The horn turns a servo's shaft movement into the pull of a pushrod on a model aircraft.

Heights are from the top of the servo's collar. The brass shaft ends at 3.8. Its last 3 mm carry a V serration of 23 teeth, 5.9 mm over the tips and 5.3 mm at the roots, and its end is tapped M3, 6 mm deep. The screw is M3 x 6 with a head 5.6 mm across. Nothing may stand higher than 10.

Owners set the throw by choosing a hole. They want several levers, from 8.5 mm or less to 15 mm or more, in more than one direction, with 1.5 mm holes for clevises. The shaft can put 0.76 N m into any one hole. The horn is taken off and refitted by hand. Make 50,000 a year.

I give it four arms, each with holes at 7.5, 10.5, 13.5 and 16.5 mm, so an owner can pick both lever and direction.

At the outer hole, 0.76 N m is 46 N. At the edge of the hub the arm is 8.3 mm wide and 2.2 mm thick: 46 x 12 / (2.2 x 8.3² / 6) = 22 MPa. The inner hole sees 101 N on 1.5 x 2.2 mm, or 31 MPa. Moulded PA6 carries both, and the arms can taper toward their tips.

The socket copies the serration 0.08 mm tighter, so that it stays snug when the nylon swells, and a cone at its mouth helps refitting. The screw clamps a 0.9 mm web against the shaft's end. Its head sits in a raised crown, with eight ribs across a shallow ring recess. The underside clears the collar by 0.6 mm.

The model, in build123d:

```python
"""Horn; heights from the underside of its hub, which lies 0.6 mm above the collar.

OUTPUT_Z and HORN_Z are measured from the servo's base, and SHAFT_TOP from OUTPUT_Z.
"""

import math
from build123d import *

OUTPUT_Z = 26.6
SPLINE_TEETH = 23
SPLINE_D = 5.9
SPLINE_ROOT_D = 5.3
SPLINE_LAND = 0.1
SHAFT_TOP = 16.2
HORN_Z = 39.6
HORN_HUB_D, HORN_H, ARM_T, ARM_EDGE_R = 9, 4.9, 2.2, 0.4
ARM_R, ARM_ROOT_W, ARM_TAPER_R, ARM_TIP_W, ARM_TIP_R, ARM_KNEE_R, ARM_ROOT_R = 19.4, 8.3, 8, 4.3, 2.3, 12, 2.4
HORN_HOLES, HORN_HOLE_R, HORN_HOLE_PITCH, HORN_HOLE_D = 4, 7.5, 3, 1.5
CROWN_D, CROWN_H, HEAD_RECESS_D = 7.1, 0.4, 5.9
CROWN_RIBS, CROWN_RIB_T, CROWN_RECESS_D, CROWN_RECESS_DEPTH = 8, 0.7, 8.8, 0.4
HORN_PRESS = 0.08  # on the spline, more than nylon swells
HORN_SOCKET = OUTPUT_Z + SHAFT_TOP - HORN_Z
HORN_WEB = 0.9
HORN_BORE = 3.2
UP = (Align.CENTER, Align.CENTER, Align.MIN)


def polar(radius, angle):
    return Vector(radius * math.cos(angle), radius * math.sin(angle))


def spline(z, press=0.0):
    """The outline of the output's V serration, smaller across by press."""
    pitch, land = 2 * math.pi / SPLINE_TEETH, SPLINE_LAND / SPLINE_D
    tooth = [(SPLINE_ROOT_D, -land), (SPLINE_ROOT_D, land), (SPLINE_D, pitch / 2 - land), (SPLINE_D, pitch / 2 + land)]
    with BuildSketch(Plane.XY.offset(z)) as sketch:
        Polygon(*[polar((d - press) / 2, k * pitch + angle) for k in range(SPLINE_TEETH) for d, angle in tooth], align=None)
    return sketch.sketch


with BuildPart() as horn:
    with BuildSketch(Plane.XY.offset(HORN_H - ARM_T)) as arms:
        side = [(0, ARM_ROOT_W / 2), (ARM_TAPER_R, ARM_ROOT_W / 2), (ARM_R, ARM_TIP_W / 2)]
        with PolarLocations(0, 4):
            Polygon(*[(x, -y) for x, y in side], *side[::-1], align=None)
        for radius, at in ((ARM_TIP_R, math.hypot(*side[2])), (ARM_KNEE_R, math.hypot(*side[1])), (ARM_ROOT_R, ARM_ROOT_W / math.sqrt(2))):
            fillet(arms.vertices().filter_by(lambda v: abs(math.hypot(v.X, v.Y) - at) < 0.01), radius)
    extrude(amount=ARM_T, taper=1)
    fillet(horn.edges().group_by(Axis.Z)[0] + horn.edges().group_by(Axis.Z)[-1], ARM_EDGE_R)
    floor = HORN_H - CROWN_RECESS_DEPTH
    Cone(HORN_HUB_D / 2 - 0.1, HORN_HUB_D / 2, HORN_H - ARM_T, align=UP)
    chamfer(horn.edges().group_by(Axis.Z)[0], 0.3)
    # Crown round the screw's head, braced by ribs across a ring-shaped recess
    with Locations((0, 0, HORN_H)):
        Hole(CROWN_RECESS_D / 2, CROWN_RECESS_DEPTH)
    with Locations((0, 0, floor)):
        Cylinder(CROWN_D / 2, CROWN_RECESS_DEPTH + CROWN_H, align=UP)
    with BuildPart(mode=Mode.PRIVATE) as rib:
        with BuildSketch(Plane.XZ):
            Polygon((0, floor), (CROWN_RECESS_D / 2 + 0.1, floor), (CROWN_RECESS_D / 2 + 0.1, HORN_H), (CROWN_D / 2 - 0.1, HORN_H + CROWN_H), (0, HORN_H + CROWN_H), align=None)
        extrude(amount=CROWN_RIB_T / 2, both=True)
    with PolarLocations(0, CROWN_RIBS):
        add(rib.part)
    # Serrated socket with its lead-in
    extrude(spline(0, HORN_PRESS), HORN_SOCKET, dir=(0, 0, 1), mode=Mode.SUBTRACT)
    Cone(SPLINE_D / 2 + 0.1, SPLINE_ROOT_D / 2 - 0.1, 0.5, align=UP, mode=Mode.SUBTRACT)
    with Locations((0, 0, HORN_H + CROWN_H)):
        CounterBoreHole(HORN_BORE / 2, HEAD_RECESS_D / 2, HORN_H + CROWN_H - HORN_SOCKET - HORN_WEB)
    for k in range(HORN_HOLES):
        with PolarLocations(HORN_HOLE_R + k * HORN_HOLE_PITCH, 4):
            Hole(HORN_HOLE_D / 2)

result = horn.part
```
